Hanging a robot's forearm under its upper arm, this part passes on 4.2 N m of drive torque and the tilt of a 2.5 N plate held 372 mm from the elbow. From the elbow's axis and the underside of its 20 mm bore bearing as zero, a hollow shaft stands 2 mm out of the bearing and sends four M2.5 screws at 7.25 mm radius down to -10.5 mm, to clamp the inner ring; the forearm's deck lies at -25.5 mm, with four M3 screws on a 16 mm square that enter 6.5 mm. The upper arm's end, 74 mm across, has its underside at -2.5 mm and a 31 mm opening to the bearing that needs cover from splashes and ethanol, and the arm's lower cover hangs to -4.5 mm from 38 mm off the axis. The forearm's own cover rises to -10 mm and ends at the axis, in half of a 31 mm hole; behind it the forearm is open on top inside a round wall 72 mm across, and needs cover too. Seven thin wires run down the axis; production is 150 a year.

Everything on this part is round about one axis, so it is turned from 6061 aluminium, drilled and tapped, and anodised.

At the top a 25 mm hub bears on the bearing's inner ring. A socket of 20.04 mm, 2.2 mm deep, centres the shaft without touching its end, so the four screws clamp the ring. Their threads run to 12 mm below the bearing, past the screws' tips.

The stem is 30 mm across, the most that goes through the cover's 31 mm hole with some air. It has room for the M3 screws at 11.3 mm radius, where the torque puts 4.2 N m / (4 × 11.3 mm) = 93 N on each.

Between hub and stem a disc 73 mm across and 6 mm thick shields the opening to the bearing and roofs the forearm's open rear. It turns 1 mm below the upper arm's end, 1.5 mm inside the edge of the arm's lower cover, and 0.5 mm above the forearm's cover. A 7 mm bore leads the wires down.

CAD program (FreeCAD, mm):

```python
"""Elbow collar."""

import math

import FreeCAD as App
import Part
from FreeCAD import Vector

FORE_Z = 399
ELBOW_Z = 437.5
HUB_D = 25
FORE_H = 13


def polar(r, *angles):
    return [(r * math.cos(math.radians(a)), r * math.sin(math.radians(a))) for a in angles]


def square(pitch, x=0, y=0):
    return [(x + i * pitch / 2, y + j * pitch / 2) for i in (-1, 1) for j in (-1, 1)]


STEM_HOLES = square(16)
WHEEL_HOLES = polar(7.25, 0, 90, 180, 270)


def holes(shape, points, d, start, end):
    for x, y in points:
        shape = shape.cut(Part.makeCylinder(d / 2, end - start, Vector(x, y, start)))
    return shape


def turned(section):
    """Revolves (r, z) points about z."""
    points = [Vector(r, 0, z) for r, z in section]
    face = Part.Face(Part.makePolygon(points + points[:1]))
    return face.revolve(Vector(0, 0, 0), Vector(0, 0, 1), 360)


STEM_Z = FORE_Z + FORE_H - ELBOW_Z
ELBOW_COLLAR = [(3.5, STEM_Z), (15, STEM_Z), (15, -9.5), (36, -9.5), (36.5, -9), (36.5, -4), (36, -3.5), (HUB_D / 2, -3.5), (HUB_D / 2, 0), (10.02, 0), (10.02, -2.2), (3.5, -2.2)]

collar = turned(ELBOW_COLLAR)
collar = holes(collar, WHEEL_HOLES, 2.5, -12, 0)
collar = holes(collar, WHEEL_HOLES, 2.05, -14, 0)
collar = holes(collar, STEM_HOLES, 3, STEM_Z, STEM_Z + 8)
collar = holes(collar, STEM_HOLES, 2.5, STEM_Z, STEM_Z + 10)

result = collar
Part.show(result)
```
